- Job: cushion the bumper of a floor robot against walls and furniture, and leave no marks.
- Seat: a groove round the bumper's front half, 0.5 deep, z 26 to 35. The bumper's face has radius 164.85 at z 26 and 164.58 at z 35. The groove's edges close in by 0.35 per mm of depth; its ends are round, radius 4.5, at x −10 from the bumper's axis.
- The side brushes sweep to 167 from the robot's centre line, and must still reach a wall along which the strip rubs.
- Load: 3.1 kg at 0.29 m/s, 0.13 J, on any spot; long rubbing along skirting boards.
- Indoors, with dust and wet floors.
- 50,000 a year.

Natural rubber takes both the knock and the rubbing, and is pressed to shape as a half ring, so it lies in its groove without being bent and is bonded there. The compound must be a non-marking one, filled with silica: the usual carbon black leaves dark streaks on skirting boards.

The brushes limit how far it may stand out. With 1.8 proud, its outermost point at the sides is 166.3 from the centre line, so the bristles still reach 0.7 further and sweep the wall's foot. Together with the 0.5 in the groove it is 2.3 thick.

The visible edges slope by 0.5 on each side, from 9 high at the bumper to 8 at the face. That is only 15.5° off square, and a sill or a chair's rung would slide over it only at a friction below 0.28, which rubber exceeds. So the bond must reach right to both edges of the groove, to keep the strip from peeling. The sunk part follows the groove's sloping edges and round ends. The mould parts at mid height, and the rubber gives the little that the bumper's lean asks for as it comes out.

The part in FreeCAD (millimetres):

```python
"""Rub strip."""

import FreeCAD as App
import Part
from FreeCAD import Vector

BODY_R, LEAN = 165.0, 0.03
SKIRT_Z = 21.0
BAND_END_R, BAND_SLOPE = 12.5, 0.35  # the largest radius of the strip's ends, and the slope of its sunk edges
STRIP_Z, STRIP_END, STRIP_PROUD, STRIP_SUNK = (26.0, 35.0), -10.0, 1.8, 0.5


def radius_at(z):
    """The radius of the body's side, which leans in."""
    return BODY_R - (z - SKIRT_Z) * LEAN


def turned(points):
    """A solid of revolution about z, from (radius, z) corners."""
    corners = [Vector(r, 0, z) for r, z in points]
    face = Part.Face(Part.makePolygon(corners + corners[:1]))
    return face.revolve(Vector(0, 0, 0), Vector(0, 0, 1), 360)


def band_ends(low, high, end):
    """A band's outline from the side, as a block right across the body."""
    block = Part.makeBox(end + 190, 340, high - low + 0.4, Vector(-190, -170, low - 0.2))
    along_y = [e for e in block.Edges if e.BoundBox.YLength > 300]
    return block.makeFillet(min((high - low) / 2, BAND_END_R), along_y)


def band(heights, end, proud, sunk):
    """A band round the bumper with round ends; its sunk edges slope as the groove's do."""
    low, high = heights
    ring = [
        (radius_at(low) - sunk, low + BAND_SLOPE * sunk),
        (radius_at(low), low),
        (radius_at(low) + proud, low + 0.5),
        (radius_at(high) + proud, high - 0.5),
        (radius_at(high), high),
        (radius_at(high) - sunk, high - BAND_SLOPE * sunk),
    ]
    return turned(ring).common(band_ends(low, high, end))


strip = band(STRIP_Z, STRIP_END, STRIP_PROUD, STRIP_SUNK)

result = strip
Part.show(result)
```
